This base stands on a factory floor and carries a turning robot arm. Datum: turning axis, floor at z = 0, x to the rear; millimetres.

- Joint above: fixed ring with 250 spigot, face at z = 170, nine M16 on a 200 circle, screwed from below. Cables pass through a 78 collar in its middle.
- Floor: eight M20 anchors at (±240, ±180) and (±180, ±240); tilting moment 7,800 N m.
- Stop: 24 pivot pin at x = 310, 20 deep from z = 180. Its bridge sits at z = 226 on four M12 at (305, ±108) and (305, ±138).
- Two 50 buffers, one M8 each, seat at (267, ±111, 200), facing inward 32° off y; 120 kN in a crash.
- Connector plate: 262 × 160 at x = 340, centre z = 83, six M6; equipment behind it fills 200 × 110.
- Floor lid: 492 across, sixteen M6 on 472, 11 deep with screws.
- A lug sweeps 225 radius above z = 180. It swings the stop's dog, which turns on the pivot pin; the dog's return spring hooks on a 6 pin at (200, 0), 17 deep from z = 166.
- Hoisting: the 550 kg robot hangs on four M16 eyebolts at (±228, ±228), z = 62.
- Locating: two 12 floor dowels at (0, ±261); a 6 gauge pin at (-190, -66) marks the joint's zero.
- Old grease leaves the fixed ring at (-100, 0), through an M10 × 1 port at (-181, 0, 156).
- Under the joint, at z = 142: a cable hanger on two M6 at (-68, -49) and (-50, -49), and an M6 earth screw at (46, -46).
- 1,000 a year.

The base needs mass, stiffness and many faces at different heights, so I sand-cast it in iron and mill only the joints. The foot is 560 mm square and 32 mm thick. The arm turns, so the 7,800 N m can act in line with any anchor, 0.3 m from the axis, which then sees 7,800 × 0.3 / 0.36 = 6.5 kN.

A cone with four ribs carries the load from foot to joint. One core hollows it from below, so a wrench reaches the nine M16 screws. Their heads bear on a machined ceiling at z = 142, under 28 mm of iron. The same core opens the rear box through a 216 × 114 mm window for the connector equipment.

The buffers push outward with up to 120 kN, so their abutments rise straight from the foot instead of standing on the thin box. Their tops are milled at z = 226 for the bridge. A 12 mm recess keeps the floor lid and its screw heads off the floor.

The model, in CadQuery:

```python
"""Base."""

import math
import cadquery as cq

XP = (1, 0, 0)
DRAFT = 2
STOCK = 3
LEAD_IN = 0.5
HOME_D = 6  # at the zero of each axis, a gauge pin passes through a reamed hole in each of its two links
PITCH = {3: 0.5, 4: 0.7, 5: 0.8, 6: 1, 8: 1.25, 10: 1.5, 12: 1.75, 16: 2}
CLEAR = {3: 3.4, 4: 4.5, 5: 5.5, 6: 6.6, 8: 9, 10: 11, 12: 13.5, 16: 17.5}
RED_THICK, RED_CARRIER, RED_FACE = 32, 250, 62
CARRIER_CIRCLE, CARRIER_BOLTS = 200, 9
FOOT, FOOT_H = 560, 32
ANCHORS = [(a * u, b * v) for u, v in ((240, 180), (180, 240)) for a in (-1, 1) for b in (-1, 1)]  # for M20
BASE_TOP, CEILING = 174, 142
EYES, EYE_Z = [(a * 228, b * 228) for a in (-1, 1) for b in (-1, 1)], 62  # the robot is hoisted folded, between the four legs of a sling
EYE_M, EYE_THREAD = 16, 27  # DIN 580
FLOOR_D = 492
FLOOR_MOUTH = 448
FLOOR_Z = 12
FLOOR_CIRCLE, FLOOR_BOLTS = 472, 16
S_HOME, S_DRAIN = (-190, -66), (-181, 0, 156)
DRAIN_D = 8
BOX_X, BOX_W, BOX_H = 340, 270, 166
WINDOW_W, WINDOW_H, WINDOW_R = 216, 114, 12
PLATE_SCREWS = [(y, z) for y in (-118, 0, 118) for z in (-70, 70)]  # from the plate's middle
EARTH_AT = (46, -46)
STOP_T = 20
STOP_W = 40
DOG_X = 310
DOG_T = 40
DOG_SWING = 26
PIVOT_D = 24
PIVOT_SOCKET = 20
BRIDGE_Z = 226
BRIDGE_SCREWS = [(-5, hand * y) for hand in (-1, 1) for y in (108, 138)]
PAD_RUN, PAD_LEAN = 89, 6  # a buffer stands nearly in line with the lug, and leans into the dog's further swing
PAD_H = 14
PAD_CROWN = 40
CRUSH_D = 50
CRUSH_L = 47
SPRING_X = (200, 272)
HOOK_D = 6
DRUM_Z = 232
TUBE_Z = 162
LINER_FLANGE = 3
CLIP_T = 1
CLIP_LINER = 1.8
CLIP_WALL = CLIP_T + CLIP_LINER
TRUNK_D = 25


def outline(corners, on="XY", origin=(0, 0, 0)):
    """Draws the closed line through corners (u, v, radius); a corner without a radius is sharp."""
    bends = []
    for k, corner in enumerate(corners):
        here, radius = cq.Vector(*corner[:2]), corner[2] if len(corner) > 2 else 0
        if not radius:
            bends.append([here])
            continue
        a, b = [(cq.Vector(*corners[j % len(corners)][:2]) - here).normalized() for j in (k - 1, k + 1)]
        half = a.getAngle(b) / 2
        crown = here + (a + b).normalized() * (radius / math.sin(half) - radius)
        leg = radius / math.tan(half)
        bends.append([here + a * leg, crown, here + b * leg])
    line = cq.Workplane(on, origin=origin).moveTo(bends[0][0].x, bends[0][0].y)
    for k, points in enumerate(bends):
        if k:
            line = line.lineTo(points[0].x, points[0].y)
        if len(points) > 1:
            line = line.threePointArc(points[1], points[2])
    return line.close()


def box_corners(u0, u1, v0, v1, radius=0):
    return [(u0, v0, radius), (u1, v0, radius), (u1, v1, radius), (u0, v1, radius)]


def oblong(width, height, radius=0, on="XY", origin=(0, 0, 0)):
    return outline(box_corners(-width / 2, width / 2, -height / 2, height / 2, radius), on, origin)


def spin(profile, origin=(0, 0, 0)):
    """Revolves corners (radius, z) about the vertical through origin."""
    return outline(profile, "XZ", origin).revolve(360, (0, 0, 0), (0, 1, 0))


def pad(line, height, edge=0, draft=DRAFT):
    """A drafted boss with a rounded rim."""
    boss = line.extrude(height, taper=draft)
    return boss.faces(">Z").edges().fillet(edge) if edge else boss


def blend(body, boss, radius):
    """Joins a boss to the body and rounds the seam between them."""
    joined = body.union(boss)
    old = cq.Compound.makeCompound(body.edges().vals() + boss.edges().vals())
    seam = joined.edges().filter(
        lambda e: cq.Vertex.makeVertex(*e.positionAt(0.4).toTuple()).distance(old) > 1e-3
    )
    return seam.fillet(radius)


def fit(at, d, depth):
    """A seat with a lead-in."""
    return spin([(0, -depth), (d / 2, -depth), (d / 2, -LEAD_IN), (d / 2 + LEAD_IN, 0), (0, 0)], at)


def drilled(where, d, depth, spot=0, over=0):
    """Holes at the points of a workplane that faces out, with spot faces above them."""
    holes = where.circle(d / 2).extrude(-depth)
    return holes.union(where.circle(spot / 2).extrude(over)) if spot else holes


def tapped(where, m, thread, spot=0, over=0, pitch=0, depth=0):
    pitch = pitch or PITCH[m]
    tap_drill = round(m - pitch + 0.01, 1)
    return drilled(where, tap_drill, depth or thread + 2 * pitch).union(drilled(where, m, thread, spot, over))


BOX_MIDDLE = (BOX_X, 0, BOX_H / 2)
S_CARRIER_Z = DRUM_Z - RED_FACE
HANGER_X = 44
HANGER_AT = (-59, -HANGER_X - CLIP_WALL - TRUNK_D / 2, CEILING)
HANGER_SCREWS = [(10, -9), (10, 9)]
STOP_Z = DRUM_Z - RED_THICK - STOP_T
PADS_AT = [
    cq.Plane(
        cq.Location((DOG_X, 0, STOP_Z + DOG_T / 2))
        * cq.Location((0, 0, 0), (0, 0, 1), -hand * DOG_SWING)
        * cq.Location((-PAD_RUN, hand * (STOP_W / 2 + PAD_CROWN), 0))
        * cq.Location((0, 0, 0), (0, 0, 1), -hand * PAD_LEAN)
        * cq.Location(cq.Plane((0, hand * (CRUSH_L + PAD_H - PAD_CROWN), 0), XP, (0, -hand, 0)))
    )
    for hand in (1, -1)
]
ABUTMENT = [(233, 125, 6), (326, 67, 6), (326, 162, 14), (290, 162, 20)]
S_PASSAGE = (-CARRIER_CIRCLE / 2, 0, S_CARRIER_Z)  # old grease leaves through the carrier, between two of its bolts


def base_skin():
    base = pad(oblong(FOOT, FOOT, 70, origin=(0, 0, -STOCK)), FOOT_H + STOCK, 8)
    drum = spin([(0, 20), (252, 20), (188, 105, 90), (181, BASE_TOP + STOCK, 8), (0, BASE_TOP + STOCK)])
    base = blend(base, drum, 12)
    box = outline(box_corners(120, BOX_X + 5.5, -BOX_W / 2 - 4, BOX_W / 2 + 4, 8), origin=(0, 0, -STOCK))
    base = blend(base, pad(box, BOX_H + STOCK, 3, 1), 6)
    # ribs
    rib = cq.Workplane(obj=cq.Solid.makeLoft([
        oblong(170, 26, 12, origin=(255, 0, 24)).val(),
        oblong(30, 16, 7, origin=(166, 0, 158)).val(),
    ]))
    for angle in (45, 135, 225, 315):
        base = base.union(rib.rotate((0, 0, 0), (0, 0, 1), angle))
    for x, y in EYES:
        base = base.union(pad(cq.Workplane("XY", origin=(x, y, 24)).circle(22), EYE_Z + STOCK - 24))
    home = cq.Workplane("XY", origin=((S_HOME[0] - 165) / 2, S_HOME[1], 60)).slot2D(-165 - S_HOME[0] + 32, 32)
    base = base.union(pad(home, BASE_TOP - 60 - 1, 3))
    # the dog's pivot
    pivot = cq.Workplane("XY", origin=(DOG_X, 0, BOX_H - 4)).circle(27)
    base = base.union(pad(pivot, STOP_Z + STOCK - BOX_H + 4))
    for hand in (1, -1):  # the abutments of its buffers rise from the foot
        abutment = outline([(x, hand * y, r) for x, y, r in ABUTMENT[::hand]], origin=(0, 0, -STOCK))
        base = base.union(pad(abutment, BRIDGE_Z + 2 * STOCK, draft=1))
    return base


def base_core():
    core = spin([(0, -40), (220, -40), (FLOOR_MOUTH / 2, -STOCK), (FLOOR_MOUTH / 2, 30, 20), (171, 98, 70), (167, CEILING - STOCK, 12), (33, CEILING - STOCK), (33, 180), (31, 215), (0, 215)])
    window = oblong(WINDOW_H + 1, WINDOW_W + 1, WINDOW_R, "ZY", (BOX_X + 50, 0, BOX_H / 2))
    return core.union(pad(window, 290, draft=0.5))


BASE_CUTS = [
    # foot
    cq.Workplane("YX", origin=(35, 0, 0)).rect(FOOT + 10, FOOT + 80).extrude(STOCK + 0.2),
    # ceiling, with the hanger and earth screws
    cq.Workplane("YX", origin=(0, 0, CEILING)).circle(236 / 2).extrude(STOCK + 1),
    tapped(cq.Workplane("YX", origin=HANGER_AT).pushPoints(HANGER_SCREWS), 6, 12),
    tapped(cq.Workplane("YX", origin=(*EARTH_AT, CEILING)), 6, 12),
    # floor recess and its screws
    cq.Workplane("XY").circle((FLOOR_D + 4) / 2).extrude(FLOOR_Z),
    tapped(cq.Workplane("YX", origin=(0, 0, FLOOR_Z)).polarArray(FLOOR_CIRCLE / 2, 11.25, 360, FLOOR_BOLTS), 6, 9),
    # top, carrier register, tube collar and carrier bolts
    cq.Workplane("XY", origin=(0, 0, BASE_TOP)).circle(368 / 2).extrude(STOCK + 1),
    fit((0, 0, BASE_TOP), RED_CARRIER, BASE_TOP - S_CARRIER_Z),
    cq.Workplane("XY", origin=(0, 0, S_CARRIER_Z)).circle(79 / 2).extrude(-(S_CARRIER_Z - TUBE_Z + LINER_FLANGE + 0.2)),
    drilled(cq.Workplane("XY", origin=(0, 0, S_CARRIER_Z)).polarArray(CARRIER_CIRCLE / 2, 0, 360, CARRIER_BOLTS), CLEAR[16], 30),
    # anchor holes, dowel holes and eyebolts
    drilled(cq.Workplane("XY", origin=(0, 0, FOOT_H - 2)).pushPoints(ANCHORS), 22, FOOT_H, 42, 4),
    drilled(cq.Workplane("XY", origin=(0, 0, FOOT_H - 2)).pushPoints([(0, -261), (0, 261)]), 12, FOOT_H, 18, 4),
    tapped(cq.Workplane("XY", origin=(0, 0, EYE_Z)).pushPoints(EYES), EYE_M, EYE_THREAD + 3, 44, 4),
    # home hole
    drilled(cq.Workplane("XY", origin=(*S_HOME, BASE_TOP - 2)), HOME_D, 14, 14, 4),
    # grease passage, its port and the drain face
    drilled(cq.Workplane("XY", origin=S_PASSAGE), DRAIN_D, S_CARRIER_Z - S_DRAIN[2]),
    tapped(cq.Workplane("ZY", origin=S_DRAIN), 10, 11, pitch=1, depth=5 - S_DRAIN[0] - CARRIER_CIRCLE / 2),
    cq.Workplane("ZY", origin=(S_DRAIN[0], 0, S_DRAIN[2] + 6)).rect(36, 70).extrude(STOCK + 1),
    # dog pivot and spring pin
    cq.Workplane("XY", origin=(DOG_X, 0, STOP_Z)).circle(56 / 2).extrude(STOCK + 1),
    fit((DOG_X, 0, STOP_Z), PIVOT_D, PIVOT_SOCKET),
    drilled(cq.Workplane("XY", origin=(SPRING_X[0], 0, BOX_H)), HOOK_D, 17),
    # bridge seats and screws
    *[cq.Workplane("XY", origin=(284, hand * 116, BRIDGE_Z)).rect(86, 92).extrude(STOCK + 1) for hand in (1, -1)],
    tapped(cq.Workplane("XY", origin=(DOG_X, 0, BRIDGE_Z)).pushPoints(BRIDGE_SCREWS), 12, 23),
    # abutments and cup screws
    *[cq.Workplane(at).center(12, 2 * hand).rect(110, CRUSH_D + 8).extrude(2 * STOCK) for hand, at in zip((1, -1), PADS_AT)],
    *[tapped(cq.Workplane(at), 8, 18) for at in PADS_AT],
    # connector face and plate screws
    cq.Workplane("YZ", origin=BOX_MIDDLE).rect(BOX_W + 14, BOX_H + 14).extrude(2 * STOCK),
    tapped(cq.Workplane("YZ", origin=BOX_MIDDLE).pushPoints(PLATE_SCREWS), 6, 14),
]

part = base_skin().cut(base_core(), clean=False)
for cut in BASE_CUTS:
    part = part.cut(cut, clean=False)

result = part
```
